Design the beam that carries the work deck of a liquid handling cabinet, five side by side, each spanning 1,118.5 mm between the front and rear beams of a welded steel frame. Distances run back from the front beam: an 8 mm aluminium deck plate rests on top with countersunk M4 screws at 40, 560 and 1,070 mm, while 80 mm lower the flanges of side covers meet the outer beams with M4 screws at 80, 520 and 960, and a counterweight guide meets one beam at 1,022 and another at 999. A robot's track crosses at 780 mm and loads one beam with up to 500 N, under which it should sag no more than 0.1 mm; 200 beams are needed a year.

Stiffness decides here, since the beam may sag only 0.1 mm under the robot's track. The 80 mm between deck and cover flanges is used in full, with 40 x 80 mm S235 tube, 4 mm thick, standing on edge.

Its second moment of area is about 669,000 mm⁴. The sag under the track is 500 x 780² x 338.5² / (3 x 210,000 x 669,000 x 1,118.5) = 0.07 mm. A 40 mm square tube of the same wall would sag about 0.43 mm.

The 4 mm wall holds one diameter of M4 thread, so all screws go straight into the tube. Countersunk heads centre themselves and allow no shift, while welding moves the frame. The holes are therefore drilled after welding, with the deck plate as the pattern for those on top. All five beams get the same holes, including both guide positions, so one drawing serves them all.

The part in build123d (millimetres):

```python
"""Cross beam, drawn as the left one in its place in the cabinet.

The origin is on the floor, under the cabinet's front left corner. The beam meets the front beam at y = 70, so distances from the front beam are y - 70.
"""

from math import asin, degrees
from build123d import *

BALL_BEARING_SLIDE_DEEP = 12.7  # thickness, from cabinet to drawer
BALL_BEARING_SLIDE_T = 1.2  # steel thickness
BALL_BEARING_SLIDE_CX = [37, 293, 549]  # screw holes of the cabinet rail, back from the front end
BALL_BEARING_SLIDE_DX = [35, 300, 565]  # screw holes of the drawer rail, back from the front end
PLANETARY_GEAR_MOTOR_PCD = 28  # bolt circle
W, D, H = 2050, 1230, 1630
T = 1.5  # covers and doors, bent at an inside radius of one thickness
CORNER = 95
Z_DECK, SKIN, PLATE = 900, 1.5, 8  # stainless skin on an aluminium plate
Z_PLATE = Z_DECK - SKIN - PLATE
MULLION = 96
BAY = (W - 2 * CORNER - 2 * MULLION) / 3
BAYS = [CORNER + BAY / 2 + i * (BAY + MULLION) for i in range(3)]
MULLIONS = [x + (BAY + MULLION) / 2 for x in BAYS[:2]]
TUBE, BEAM, WALL, INSET = 40, 80, 4, 30  # the wall holds 1 d of M4
HALF = TUBE / 2
CASTOR_H, BOSS_H, PAIR = 60, 12, 36
Z_FRAME = CASTOR_H + BOSS_H
Z_FLOOR, Z_BEAM = Z_FRAME + TUBE, Z_PLATE - BEAM
Z_SKIRT, Z_BAND = Z_FRAME - T, Z_BEAM - T
Y_FRONT, Y_REAR = INSET + HALF, D - T - HALF
LEGS = [INSET + HALF, *[x + s * PAIR for x in MULLIONS for s in (-1, 1)], W - INSET - HALF]
CROSS_BEAMS = [LEGS[0], W / 2 - 560, W / 2, W / 2 + 560, LEGS[-1]]
LEG_HOLES = [200, 720]
FLOOR_T = 2
Z_SHELF = Z_FLOOR + FLOOR_T
Z_ROOF = H - 2 * T
Z_RAIL = Z_ROOF - TUBE
OPENING = (CORNER, 1565)
X_MID = sum(OPENING) / 2
POSTS = [OPENING[0] - HALF, OPENING[1] + HALF, W - CORNER + HALF]
REAR_POSTS = [POSTS[0], X_MID, POSTS[2]]
Y_POST, Y_HEAD = 64, 84
Y_CONSOLE = Y_POST + BEAM / 2
Z_SILL = 1030
FILTER = 875
FILTER_Y = 625
FILTER_FRAME = FILTER + TUBE + 10
FILTER_RAILS = [(W - FILTER_FRAME) / 2, (W + FILTER_FRAME) / 2]
LUG = (30, 30, 4)
LIFT = 520
BUMPER_T = 2
Z_LIFT = Z_DECK + BUMPER_T + LIFT
SLIDE_DEEP, SLIDE_T = BALL_BEARING_SLIDE_DEEP, BALL_BEARING_SLIDE_T
Y_SLIDE = 43
Z_SLIDE = 1575
STILE_T = 2
STILE_END = 6
EAR_H = 50
Z_STILE = Z_LIFT + STILE_END
CABLE_XS = [OPENING[0] + SLIDE_DEEP + STILE_T / 2, OPENING[1] - SLIDE_DEEP - STILE_T / 2]
PITCH_R = 20
Y_FORK = 73
Z_FORK = Z_STILE + EAR_H - 8
FORK_W = 10
Y_AXLE = 1110
BLOCK_H = 19
BLOCK_HOLES = 56
Z_AXLE = Z_RAIL - BLOCK_H
Y_WEIGHT = Y_AXLE + PITCH_R
GUIDE_LUG_R = 70
GUIDE_LUG_T = 3
X_MOTOR, BRACKET_T = 1650, 3
HOOD_YS = (130, 1120)
Y_LAMP, LAMP_HOLES = FILTER_Y - FILTER_FRAME / 2, 640
Z_PORTS = 967
X_COVER = 1621
X_SERVICE = 1751
COVER = (74, 72, 15)
COVER_HOLES = 60
SERVICE_HOLES = 24
BOARD, BOARD_HOLES, STANDOFF_H = (260, 110, 1.6), (125, 100, 3, 2), 12
NEST_FLOOR = 10
NEST_HOLES = 60
NESTS = [Pos(380 + 142 * i, 700, Z_DECK) for i in range(3)]
Y_COLUMN = 1030
COLUMN_T = 5
NOZZLE_AT = (139, 930, 1050)
NOZZLE_HOLES = 26
NOZZLE_ARM_T = 6
X_NOZZLE_AXIS = 188
SLIDER_HOLES = (-47, -32)
PIPETTE_AT = (252, 975, 1097)  # the end of its tip cone, parked; the arm takes it to tips, vessels and chute
Z_SOCKETS = (1160, 1230, 1347)  # behind the column: into the nozzle axis, out of it, and into the charger
CLAMP_AT, CLAMP_H, CLAMP_T = (1830, 500), 100, 6  # body clamp for uncapping
TRACK_W = 140
CARRIAGE_H = 42
TRACK_FOOT = 4
WASHER_T = 1.6
ARM_X, ARM_Y = 966, 850
PEDESTAL_H = 58
PEDESTAL_FLANGE = 8
PEDESTAL_PCD = 86
UPPER_ARM, FOREARM, SHOULDER_TILT, ELBOW_BEND, WRIST_TURN = 350, 310, 18, 89, 34
TOOL_PCD = 50  # ISO 9409-1-50-4-M6
JAW_Z = 80
JAW_X = 15
JAW_HOLES = (13, 24)
FINGER_FOOT = 8
Y_BACKPLATE = Y_REAR - HALF - FLOOR_T
SUPPLY_AT = (1750, 330)
CONTROLLER_AT = (1795, 580)
GUARD_XS = (1625, W - 4)
Y_GUARD = 1050
PUMP_AT = (580, 460)
UP, DOWN, LEFT, RIGHT, FRONT, BACK = (0, 0, 1), (0, 0, -1), (-1, 0, 0), (1, 0, 0), (0, -1, 0), (0, 1, 0)
CUT = Mode.SUBTRACT


def seats(xs, ys, zs, way):
    """A grid of places whose z axes point one way."""
    return [Plane((x, y, z), z_dir=way).location for x in xs for y in ys for z in zs]


def circle_of(place, pcd, start=45):
    return [place * Rot(Z=start + 90 * i) * Pos(pcd / 2, 0) for i in range(4)]


def about(middle, span):
    return [middle - span / 2, middle + span / 2]


def on_front(x, z, y=0):
    return Pos(x, y, z) * Rot(X=90)


def on_side(y, z, x=W):
    return Plane((x, y, z), BACK, RIGHT).location


FLIP = Rot(X=180)
JAMBS = [(OPENING[0], RIGHT), (OPENING[1], LEFT)]
SLIDES = [Plane((x, Y_SLIDE, Z_SLIDE), UP, way).location for x, way in JAMBS]
FORKS = [Pos(x, Y_FORK, Z_FORK) * Rot(Z=180 * i) for i, x in enumerate(CABLE_XS)]
FORK_PIN = on_side(0, 0, FORK_W / 2)
BLOCK_XS = POSTS[:2] + FILTER_RAILS[:1]
GUIDE_LUGS = [Pos(x, Y_WEIGHT, Z_SHELF + GUIDE_LUG_T) for x in CABLE_XS]
GUIDE_LUGS += [Pos(x, Y_WEIGHT, Z_BEAM - GUIDE_LUG_T) * Rot(Z=degrees(asin((beam - x) / GUIDE_LUG_R))) * Rot(Y=180) for x, beam in zip(CABLE_XS, CROSS_BEAMS[::3])]
MOTOR = on_side(Y_AXLE, Z_AXLE, X_MOTOR) * FLIP
BOARD_AT = Plane((1780, T + STANDOFF_H, 1400), LEFT, BACK).location
STANDOFFS = [BOARD_AT * hole for hole in GridLocations(*BOARD_HOLES)]
NOZZLE_AXIS = Pos(X_NOZZLE_AXIS, Y_COLUMN, NOZZLE_AT[2] + NOZZLE_ARM_T)
CARRIAGE = Pos(ARM_X, ARM_Y, Z_DECK)
PEDESTAL = CARRIAGE * Pos(Z=CARRIAGE_H)
ARM_BASE = PEDESTAL * Pos(Z=PEDESTAL_H)
TURRET = ARM_BASE * Pos(Z=24)
SHOULDER = TURRET * Pos(Z=76) * Rot(Y=-SHOULDER_TILT)
ELBOW = SHOULDER * Pos(Z=UPPER_ARM) * Rot(Y=-ELBOW_BEND)
WRIST = ELBOW * Pos(Z=FOREARM) * Rot(Y=SHOULDER_TILT + ELBOW_BEND)
HAND_OFFSET = Pos(-56, 58, -80)
HAND = WRIST * HAND_OFFSET * Rot(Z=WRIST_TURN)
TOOL_OFFSET = on_front(0, -34, -50)
TOOL = HAND * TOOL_OFFSET
GRIPPERS = [TOOL, Plane((*CLAMP_AT, Z_DECK + CLAMP_H), FRONT, LEFT).location]
JAWS = [place * Rot(Z=turn) * Pos(JAW_X, 0, JAW_Z) for place in GRIPPERS for turn in (0, 180)]
SIDE_YS = [150, 590, 1030]
SCREWS = {
    "Floor screw": ("ISO7380 M4x10", seats([LEGS[i] for i in (0, 1, 4, 5)], [120, 1070], [Z_SHELF], UP)),
    "Backplate screw": ("ISO7380 M4x10", seats(LEGS[4:], [Y_BACKPLATE], LEG_HOLES, FRONT)),
    "Supply screw": ("ISO7380 M4x6", seats(about(SUPPLY_AT[0], 150), [Y_REAR - HALF], about(SUPPLY_AT[1], 50), BACK)),
    "Controller screw": ("ISO7380 M4x10", seats(about(CONTROLLER_AT[0], 260), [Y_REAR - HALF], about(CONTROLLER_AT[1], 160), BACK)),
    "Pump screw": ("ISO7380 M4x6", seats(about(PUMP_AT[0], 85), about(PUMP_AT[1] + 70, 100), [Z_SHELF + 2], UP)),
    "Deck screw": ("ISO10642 M4x16", seats(CROSS_BEAMS, [110, 630, 1140], [Z_DECK - SKIN], UP)),
    "Lug screw": ("ISO4762 M6x12", seats(POSTS, [Y_CONSOLE + 18], [Z_DECK + LUG[2]], UP) + seats(REAR_POSTS, [Y_REAR - HALF - 18], [Z_DECK + LUG[2]], UP)),
    "Track screw": ("ISO4762 M6x14", seats([390, 830, 1270, 1710], about(ARM_Y, TRACK_W - 16), [Z_DECK + TRACK_FOOT + WASHER_T], UP)),
    "Pedestal screw": ("ISO4017 M5x16", circle_of(PEDESTAL * Pos(Z=PEDESTAL_FLANGE), PEDESTAL_PCD)),
    "Arm screw": ("ISO4017 M5x16", circle_of(ARM_BASE * Pos(Z=-PEDESTAL_FLANGE) * FLIP, PEDESTAL_PCD, 0)),
    "Gripper screw": ("ISO4762 M6x16", [seat for place in GRIPPERS for seat in circle_of(place * Pos(Z=10), TOOL_PCD)]),
    "Finger screw": ("ISO4762 M4x16", [jaw * Pos(x, 0, FINGER_FOOT) for jaw in JAWS for x in JAW_HOLES]),
    "Clamp screw": ("ISO4762 M6x14", seats([CLAMP_AT[0] + 40], about(CLAMP_AT[1], 50), [Z_DECK + CLAMP_T], UP)),
    "Nest screw": ("ISO10642 M5x20", [nest * Pos(0, y, NEST_FLOOR) for nest in NESTS for y in about(0, NEST_HOLES)]),
    "Column screw": ("ISO7380 M5x12", seats([118, 148], [Y_COLUMN + 28], [Z_DECK + COLUMN_T], UP)),
    "Sill screw": ("ISO7380 M4x10", seats([CORNER + COLUMN_T], [Y_COLUMN + 28], [Z_SILL], RIGHT)),
    "Guard screw": ("ISO7380 M4x6", seats([1680, 1930], [Y_GUARD - 11], [Z_SHELF + T], UP) + seats([GUARD_XS[0] - 11], [Y_BACKPLATE - T], [330, 410], FRONT)),
    "Guide screw": ("ISO7380 M4x10", [lug * Pos(Y=-GUIDE_LUG_R) for lug in GUIDE_LUGS]),
    "Fork screw": ("ISO7380 M5x10", [fork * FORK_PIN for fork in FORKS]),
    "Charger screw": ("ISO7380 M4x12", seats([PIPETTE_AT[0]], [Y_COLUMN + COLUMN_T], about(Z_SOCKETS[2], 80), BACK)),
    "Axis screw": ("ISO7380 M4x12", seats([X_NOZZLE_AXIS], [Y_COLUMN + COLUMN_T], [1100, 1290], BACK)),
    "Slider screw": ("ISO4762 M4x16", [NOZZLE_AXIS * Pos(Y=y, Z=-NOZZLE_ARM_T) * FLIP for y in SLIDER_HOLES]),
    "Nozzle screw": ("ISO4762 M4x16", seats(about(NOZZLE_AT[0], NOZZLE_HOLES), [NOZZLE_AT[1]], [NOZZLE_AT[2] + NOZZLE_ARM_T], UP)),
    "Bearing screw": ("ISO4762 M6x16", seats(BLOCK_XS, about(Y_AXLE, BLOCK_HOLES), [Z_RAIL - 6], DOWN)),
    "Motor screw": ("ISO4762 M3x8", circle_of(MOTOR * Pos(Z=BRACKET_T), PLANETARY_GEAR_MOTOR_PCD)),
    "Bracket screw": ("ISO7380 M4x10", seats([X_MOTOR + 20, X_MOTOR + 45], [Y_REAR - HALF - BRACKET_T], [Z_RAIL + HALF], FRONT)),
    "Slide screw": ("wafer M4x6", [slide * Pos(-s, 0, SLIDE_T) for slide in SLIDES for s in BALL_BEARING_SLIDE_CX]),
    "Stile screw": ("wafer M4x6", [slide * Pos(LIFT - s, 0, SLIDE_DEEP - SLIDE_T) * FLIP for slide in SLIDES for s in BALL_BEARING_SLIDE_DX[:2]]),
    "Lamp screw": ("ISO7380 M4x10", seats(about(W / 2, LAMP_HOLES), [Y_LAMP], [Z_RAIL - 2], DOWN)),
    "Filter screw": ("ISO7380 M4x12", seats(FILTER_RAILS, about(FILTER_Y, 700), [Z_ROOF + T + 4], UP)),
    "Hood screw": ("ISO7380 M4x10", seats(FILTER_RAILS, [HOOD_YS[0] - 14, HOOD_YS[1] + 14], [H], UP)),
    "Fascia screw": ("ISO7380 M4x10", seats([X_MID - 600, X_MID, X_MID + 600], [Y_HEAD], [H], UP)),
    "Panel screw": ("ISO7380 M4x10", seats([1650, 1930], [Y_HEAD], [H], UP) + seats([1650, 1930], [Y_FRONT], [Z_DECK + T], UP)),
    "Board screw": ("ISO7045 M3x6", [place * Pos(Z=BOARD[2]) for place in STANDOFFS]),
    "Cover screw": ("ISO7045 M3x16", seats(about(X_COVER, COVER_HOLES), [3 - COVER[2]], [Z_PORTS], FRONT)),
    "Socket screw": ("ISO7045 M3x6", seats(about(X_SERVICE, SERVICE_HOLES), [0], [Z_PORTS], FRONT)),
    "Console screw": ("ISO7380 M4x10", seats(POSTS[1:], [Y_CONSOLE + T], [1000, 1500], BACK)),
    "Band screw": ("ISO7380 M4x10", seats([x for bay in BAYS for x in about(bay, 400)], [Y_FRONT], [Z_BAND], DOWN)),
    "Skirt screw": ("ISO7380 M4x10", seats([LEGS[0], LEGS[-1]], SIDE_YS, [Z_SKIRT, Z_BAND - T], DOWN)),
    "Side screw": ("ISO7380 M4x10", seats([POSTS[0], POSTS[2]], SIDE_YS, [H], UP) + seats([17, W - 17], SIDE_YS, [Z_DECK + T], UP)),
    "Rear panel screw": ("ISO7380 M4x10", seats([LEGS[i] for i in (0, 1, 4, 5)], [D], LEG_HOLES, BACK)),
    "Rear band screw": ("ISO7380 M4x10", seats(CROSS_BEAMS, [D], [Z_BEAM + BEAM / 2], BACK)),
    "Rear wall screw": ("ISO7380 M4x10", seats(REAR_POSTS, [D], [950, 1260, 1560], BACK)),
}
AT = {name.removesuffix(" screw"): places for name, (_, places) in SCREWS.items()}


def slab(size, z0, z1, r=0, at=Pos(), mode=Mode.ADD):
    with BuildSketch(Plane(at).offset(z0)) as outline:
        RectangleRounded(*size[:2], r) if r else Rectangle(*size[:2])
    extrude(outline.sketch, z1 - z0, mode=mode)


def drill(places, d, depth=18):
    with Locations(*places):
        Cylinder(d / 2, depth, align=(Align.CENTER, Align.CENTER, Align.MAX), mode=CUT)


def member(start, way, length, size, *holes):
    """A length of rectangular tube; holes are (places, diameter)."""
    place = Plane(start, BACK if way == RIGHT else RIGHT, way).location
    with BuildPart() as tube:
        slab(size, 0, length, 1.5 * WALL, place)
        slab([side - 2 * WALL for side in size], 0, length, WALL / 2, place, CUT)
        for places, d in holes:
            drill(places, d)
    return tube.part


DEEP = (TUBE, BEAM)
ACROSS = Y_REAR - Y_FRONT - TUBE

guides = seats(LEGS[:1], [seat.position.Y for seat in AT["Guide"][2:]], [Z_BEAM], DOWN)

result = member((LEGS[0], Y_FRONT + HALF, Z_BEAM + BEAM / 2), BACK, ACROSS, DEEP, (AT["Deck"] + AT["Skirt"] + guides, 4))
```
